Closes the filler of a drone's 10 litre pesticide tank. It is opened and shut at every landing, by wet hands in gloves.

- The tank's neck is HDPE with an outside thread of M60 x 3. It stands 17 mm above the tank, and its mouth is 41 mm wide.
- A sponge ring, 3 mm thick, seals on the mouth; it is squeezed to 2 mm.
- The pump draws up to 2.3 L/min, and air must replace it. A duckbill valve is supplied for this. It snaps into a 6 mm hole in a 3.3 mm wall.
- Nothing may leak when the machine tilts.
- The liquid may be any common crop-protection mix.
- 200 a year, without a mould.

HDPE is the neck's own material, so the cap meets the same liquids equally well. Without a mould it is turned from bar, and its grips are milled afterwards.

The cap is 68 mm across and 21 mm high. With the seal squeezed to 2 mm it stops 1.3 mm above the tank, so it tightens on the seal and not on the tank. About 11.7 mm of thread engages, nearly four turns. Above the thread a relief, two pitches long, lets the threading tool run out.

The top is 3.3 mm thick to suit the valve, which sits in a 6 mm hole in the middle, inside the seal.

Twelve flutes, 1.8 mm deep and 15 mm long, give a wet glove its hold. They leave 1.6 mm of wall over the relief. They stop short of the open end, so an unbroken ring remains round the cap's mouth.

CAD program (build123d, mm):

```python
"""Filler cap. Origin in the middle of its top, which lies on z = 0; the thread opens toward +z."""

import math
from build123d import *

FILLER_D = 68
FILLER_THREAD = (60, 3)
FLUTE_R = 5
FLUTE_L = 15
FILLER_FLUTES = (12, 1.8)
FILLER_CAP_H, FILLER_CAP_TOP, FILLER_CAP_EDGE, VENT_D = 21, 3.3, 1, 6  # the vent takes a duckbill valve
CAP_RELIEF = 0.6
UP = Vector(0, 0, 1)
ON_FLOOR = (Align.CENTER, Align.CENTER, Align.MIN)


def turned(point, angle):
    c, s = math.cos(math.radians(angle)), math.sin(math.radians(angle))
    return point[0] * c - point[1] * s, point[0] * s + point[1] * c


def polar(radius, angle):
    return turned((radius, 0), angle)


def facing(point, way):
    return Plane(origin=point, z_dir=way).location


def drill(points, way, d, depth):
    """Holes in the part being built, from each point along the way."""
    with Locations([facing(p, way) for p in points]):
        Cylinder(d / 2, depth, align=ON_FLOOR, mode=Mode.SUBTRACT)


def at_height(points, z):
    return [(x, y, z) for x, y in points]


def make_revolved(outline):
    """A round piece about z, from its (radius, height) outline."""
    with BuildPart() as piece:
        with BuildSketch(Plane.XZ):
            Polygon(*outline, align=None)
        revolve(axis=Axis.Z)
    return piece.part


def flute_centres(d, flutes):
    count, depth = flutes
    return [polar(d / 2 - depth + FLUTE_R, 360 / count * k) for k in range(count)]


r, (d, pitch) = FILLER_D / 2, FILLER_THREAD
relief = FILLER_CAP_TOP + 2 * pitch
with BuildPart() as cap:
    add(make_revolved([(0, 0), (r - FILLER_CAP_EDGE, 0), (r, FILLER_CAP_EDGE), (r, FILLER_CAP_H), (d / 2, FILLER_CAP_H), (d / 2, relief), (d / 2 + CAP_RELIEF, relief), (d / 2 + CAP_RELIEF, FILLER_CAP_TOP), (0, FILLER_CAP_TOP)]))
    drill([(0, 0, 0)], UP, VENT_D, FILLER_CAP_H)
    drill(at_height(flute_centres(FILLER_D, FILLER_FLUTES), 0), UP, 2 * FLUTE_R, FLUTE_L)

result = cap.part
```
